A distribution transformer that stands outdoors for decades must carry its ratings where a fitter can read them, on 500 units a year. The plate lies on a flat steel carrier, 2 mm thick, 150 mm wide and 116 mm high, and may not overhang it; measured from the carrier's centre, four 3.2 mm holes for 3 mm blind rivets lie 65 mm to each side and 49 mm up and down, and the rivets grip 2.8 mm in all. It bears no load, but rain, sun and passing hands reach it.

The rivets' grip leaves 2.8 - 2 = 0.8 mm for the plate. Aluminium 5052 of that gauge resists weather, and the carrier behind keeps it flat, so it needs no folds or ribs.

It takes the carrier's full 150 x 116 mm, to give the text all the room there is and to leave no ledge for water. The four 3.2 mm holes repeat the carrier's pattern. They lie 10 mm from the sides and 9 mm from the top and bottom edges, about three hole diameters.

Laser cutting makes outline and holes in one go, without a die. The edges of the front face are then brushed back by 0.25 mm, because a thin cut sheet is sharp; the back stays square and lies flush. White paint gives the ground for the lettering.

CAD program (OpenSCAD, mm):

```openscad
// Nameplate. Its face has brushed edges; its back lies flush on the carrier.

$fn = 96;

SIDES = [-1, 1];
EDGE_BREAK = 0.25;  // dressed with a flap disc or a brush
LABEL_W = 150;
LABEL_H = 116;
LABEL_T = 0.8;
RIVET_X = 65;
RIVET_Z = 49;
RIVET_HOLE = 3.2;
eps = 0.01;

// A rectangle lying on z = 0, its upper outer edges chamfered by edge_break.
module plate(length, width, thickness, edge_break) {
    hull() {
        linear_extrude(thickness - edge_break)
            square([length, width], center = true);
        linear_extrude(thickness)
            square([length - 2 * edge_break, width - 2 * edge_break], center = true);
    }
}

difference() {
    plate(LABEL_W, LABEL_H, LABEL_T, EDGE_BREAK);
    for (sz = SIDES, sx = SIDES)
        translate([sx * RIVET_X, sz * RIVET_Z, -eps])
            cylinder(d = RIVET_HOLE, h = LABEL_T + 2 * eps);
}
```
